- What: the rear lid of a joint drive, 62 mm across. Two such drives lie back to back in a robot's chest, with 2 mm between their lids.
- Datum: the lid's outer face, on the drive's axis.
- The drive's end shield meets the lid 7 mm in, with a lip 49.97 mm across and 1.5 mm high.
- Three M2.5 threads for the lid lie on a 56 mm circle, at 60°, 180° and 300°.
- The circuit board's top is 5.4 mm in. Its parts, and a rubber block that the lid must hold down, are 3.9 mm high. The block's top lies 4.6 to 8 mm from the axis.
- At 0° a socket 16 mm wide starts 19 mm from the axis. Its plug is as wide and ends at 29 mm; the housing is cut flat there, 26.5 mm from the axis. Finger and thumb must reach the latches at the sides of its plug.
- No outside load. 1,000 a year.

With 2 mm between the drives, nothing may stand out at the back. The lid is therefore a plain cup, 62 mm across and 7 mm deep.

Inside an 18 mm circle its floor is 1.5 mm thick, which leaves 5.4 − 1.5 = 3.9 mm. That holds the rubber block down, round the 8 mm hole in the floor's middle, but over the board's live parts it would leave no air: a small error in depth would set the metal on them. So outside the circle the floor is turned 0.5 mm deeper, which leaves it 1 mm thick and gives the parts 0.5 mm of air. Inside the circle only the block may stand 3.9 mm high; the board's designer is asked to keep all else there to 3.4 mm. The 50 mm bore centres on the shield's lip.

The three cap heads, 2.5 mm high, sink into rim notches 3.2 mm deep. On the plug's side a notch 30 mm wide leaves 7 mm for a fingertip on each side. It starts 17.5 mm from the axis, so the socket lies open as well.

The cup is round, so it is turned from bar, then notched and drilled on the mill and anodised. 7075-T6 is stronger than this lid needs. Six 3.4 mm holes and a dowel hole in the rim go unused when the drive is held by its front.

CAD program (build123d, mm):

```python
"""Flat drive cover. Its back lies on z = 0; +z looks into the drive, and +x toward its socket. It has no spigot: the sizes for one serve other drives' covers."""

import math
from collections import namedtuple
from dataclasses import dataclass, replace
from build123d import *

DRAFT = 2
CLEARANCE = {2: 2.2, 2.5: 2.9, 3: 3.4, 4: 4.5, 5: 5.5}
CAP, BUTTON = "ISO4762", "ISO7380"
HEADS = {  # across, high, key
    CAP: {2: (3.8, 2, 1.5), 2.5: (4.5, 2.5, 2), 3: (5.5, 3, 2.5), 4: (7, 4, 3), 5: (8.5, 5, 4)},
    BUTTON: {2.5: (4.7, 1.4, 1.5), 3: (5.7, 1.65, 2), 4: (7.6, 2.2, 2.5), 5: (9.5, 2.75, 3)},
}
LEAD_IN = 0.4
STUB_PLAY = 0.02  # g6 under the ball bearings' inner rings, which slide on with a removable retaining compound
Bearing = namedtuple("Bearing", "code bore outside width")
B6801 = Bearing(6801, 12, 21, 5)
FLANGE_RIM = 2.5
SHIELD_PILOT, SHIELD_FLANGE, SHIELD_LIP, BOARD_T, PARTS_ROOM, COVER_FLOOR = 1, 1.5, 1.2, 1.6, 3.9, 1.5
COVER_RECESS = 3.2
BLOCK_LAND_D, PARTS_AIR = 18, 0.5  # the floor is full thick only over the rubber block; outside that circle it is turned deeper, clear of live parts
REAR_DOWEL_ANGLE = 112
COVER_WINDOW = 1.5  # behind the socket: the cover is open over it
REAR_ANGLES = (45, 90, 135, 225, 270, 315)
COVER_ANGLES = (60, 180, 300)
ARM_WIRE = (1.6, 1.2)
Motor = namedtuple("Motor", "d stack overhang gap_d bore lead rated peak rpm amps grams")
Port = namedtuple("Port", "clamp pads pins back mouth end wide high sold_as")
FLAT_PORT = Port(7.5, 9.3, 9.3, 19, 25.8, 29, 16, 2, "Pico-Lock 2.0, 6 ways, two contacts a pole, 10 A")


@dataclass(frozen=True)
class Drive:
    size: str  # names the pieces that change with the motor's length
    family: str  # names the pieces that drives of one diameter share
    d: float
    nose: float
    shoulder: float
    plate: float  # of the ring that holds it by its shoulder
    case_r: float
    case_m: float
    roller: Bearing
    flange_t: float
    flange_r: float
    flange_m: float
    carrier_t: float
    grip: float  # of a link under the flange screws
    pilot: float
    dowel: float
    dowel_angles: tuple
    gear_end: float
    first_stage: float
    tube: float
    sun: float
    bearing: Bearing
    notch: float
    limit: float  # N m, set in its controller
    motor: Motor
    port: Port
    gauge: tuple  # of the lead that it passes on
    spigot: bool = True  # on its cover

    roller_end = property(lambda d: FLANGE_RIM + d.roller.width)
    gear_start = property(lambda d: max(d.shoulder + 1.5, d.roller_end + 0.5))
    stack_start = property(lambda d: d.gear_end + 0.5 + d.motor.overhang)
    stack_end = property(lambda d: d.stack_start + d.motor.stack)
    bearing_start = property(lambda d: d.stack_start + max(d.motor.stack / 2 - d.bearing.width, 0))
    case_end = property(lambda d: d.stack_end + d.motor.overhang + 1 + SHIELD_PILOT)
    board_at = property(lambda d: d.case_end + SHIELD_FLANGE)
    length = property(lambda d: d.board_at + BOARD_T + PARTS_ROOM + COVER_FLOOR)
    board_r = property(lambda d: d.motor.d / 2 - SHIELD_LIP - 0.3)
    phase_r = property(lambda d: d.motor.d / 2 - 4.5)
    board_hole = property(lambda d: d.tube + 0.6)
    thread = property(lambda d: d.case_m + 5.5)
    rim = property(lambda d: d.thread + 3.5)
    cover_m = property(lambda d: 3 if d.case_m == 4 else 2.5)


MEDIUM = Drive(
    "Medium", "Small", d=62, nose=46, shoulder=8, plate=4, case_r=28, case_m=3, roller=Bearing(2508, 25, 41, 8),
    flange_t=4, flange_r=10, flange_m=3, carrier_t=7.5, grip=3, pilot=12, dowel=2.5, dowel_angles=(60, 120, 240, 300), gear_end=23, first_stage=4.5, tube=6, sun=9, bearing=B6801, notch=30, limit=36,
    motor=Motor(50, 14, 4, 35, 26, 1.4, 0.42, 1.2, 5000, 5.8, (69.3, 43, 48.8)), port=FLAT_PORT, gauge=ARM_WIRE,
)
WAIST = replace(MEDIUM, limit=24, spigot=False)  # two lie back to back
IDLER_GAP = 1
FLIP = Rot(180, 0, 0)
FROM_BASE = (Align.CENTER, Align.CENTER, Align.MIN)
CUT = Mode.SUBTRACT


def sin(degrees):
    return math.sin(math.radians(degrees))


def cos(degrees):
    return math.cos(math.radians(degrees))


def tan(degrees):
    return math.tan(math.radians(degrees))


def polar(r, angle, centre=(0, 0)):
    return centre[0] + r * cos(angle), centre[1] + r * sin(angle)


def circle_of(r, angles, z=0):
    return [Pos(*polar(r, a), z) for a in angles]


def belt(circles, grow=0):
    """The outline of a band drawn anticlockwise round circles (x, y, r); a negative r is a hollow, 0 a corner."""
    wheels = [(Vector(x, y), r + grow) for x, y, r in circles]
    runs = []
    for (a, ra), (b, rb) in zip(wheels, wheels[1:] + wheels[:1]):
        out = (b - a).normalized().rotate(Axis.Z, -math.degrees(math.acos((ra - rb) / (b - a).length)))
        runs.append((a + out * ra, b + out * rb))
    edges = []
    for (start, end), (onward, _) in zip(runs, runs[1:] + runs[:1]):
        edges.append(Edge.make_line(start, end))
        if (onward - end).length > 1e-6:
            edges.append(Edge.make_tangent_arc(end, end - start, onward))
    return Face(Wire(edges))


def oblong(x0, x1, y0, y1, r=0):
    """The circles of a rectangle with corners of radius r."""
    return [(x0 + r, y0 + r, r), (x1 - r, y0 + r, r), (x1 - r, y1 - r, r), (x0 + r, y1 - r, r)]


def slab(circles, z0, z1, mode=Mode.ADD, at=Pos()):
    """Extrudes an outline from z0 to z1."""
    extrude(belt(circles).moved(at * Pos(0, 0, z0)), amount=z1 - z0, dir=Plane(at).z_dir, mode=mode)


def rounds(spots, d, z0, z1, mode=Mode.ADD):
    """A cylinder from z0 to z1 at each place."""
    with Locations(*[spot * Pos(0, 0, z0) for spot in spots]):
        Cylinder(d / 2, z1 - z0, align=FROM_BASE, mode=mode)


def cones(spots, d0, z0, z1, mode=Mode.ADD, angle=DRAFT):
    """A boss or core pin at each place, d0 across at z0 and widening by its draft up to z1."""
    with Locations(*[spot * Pos(0, 0, z0) for spot in spots]):
        Cone(d0 / 2, d0 / 2 + (z1 - z0) * tan(angle), z1 - z0, align=FROM_BASE, mode=mode)


def drilled(spots, d, depth):
    rounds(spots, d, -depth, 0, CUT)


def seat(spots, d, depth):
    """A fitted bore with its lead-in."""
    drilled(spots, d, depth)
    cones(spots, d, -LEAD_IN, 0, CUT, 45)


def turned(points, mode=Mode.ADD, at=Pos()):
    """Revolves a half section of points (r, z) about z; a third number chamfers that corner."""
    outline = []
    for before, here, after in zip(points[-1:] + points[:-1], points, points[1:] + points[:1]):
        a, p, b = (Vector(q[0], 0, q[1]) for q in (before, here, after))
        outline += [p + (q - p).normalized() * here[2] for q in (a, b)] if len(here) > 2 else [p]
    revolve(Face(Wire.make_polygon(outline)).moved(at), Axis.Z.located(at), mode=mode)


def rear_spots(drive, angles, depth):
    return [spot * FLIP for spot in circle_of(drive.case_r, angles, -depth)]


def rear_dowel(drive, depth):
    return rear_spots(drive, [REAR_DOWEL_ANGLE], depth)[0]


drive = WAIST

deep, r, tip = drive.length - drive.board_at, (drive.bearing.bore - STUB_PLAY) / 2, IDLER_GAP + drive.bearing.width
bore, collar = drive.bearing.bore / 2 - 2, drive.bearing.bore / 2 + 1.2
middle = [(collar, 0), (collar, -IDLER_GAP), (r, -IDLER_GAP), (r, -tip, LEAD_IN), (bore, -tip, LEAD_IN)] if drive.spigot else [(bore, 0, LEAD_IN)]
with BuildPart() as cover:
    turned([(drive.motor.d / 2, deep, 0.3), (drive.d / 2, deep), (drive.d / 2, 0), *middle, (bore, COVER_FLOOR, LEAD_IN),
            (BLOCK_LAND_D / 2, COVER_FLOOR), (BLOCK_LAND_D / 2, COVER_FLOOR - PARTS_AIR), (drive.motor.d / 2, COVER_FLOOR - PARTS_AIR)])
    slab(oblong(drive.port.back - COVER_WINDOW, drive.d, -drive.notch / 2, drive.notch / 2, 2.5), 0, deep, CUT)
    seat([rear_dowel(drive, -deep) * FLIP], drive.case_m, deep)
    drilled(rear_spots(drive, REAR_ANGLES, 0), CLEARANCE[drive.case_m], deep)
    drilled(rear_spots(drive, COVER_ANGLES, 0), CLEARANCE[drive.cover_m], deep)
    for angle in COVER_ANGLES:  # the cover's own screws lie in notches of its rim
        slab([(drive.case_r + x, 0, HEADS[CAP][drive.cover_m][0] / 2 + 0.1) for x in (0, 6)], 0, COVER_RECESS, CUT, Rot(0, 0, angle))

result = cover.part
```
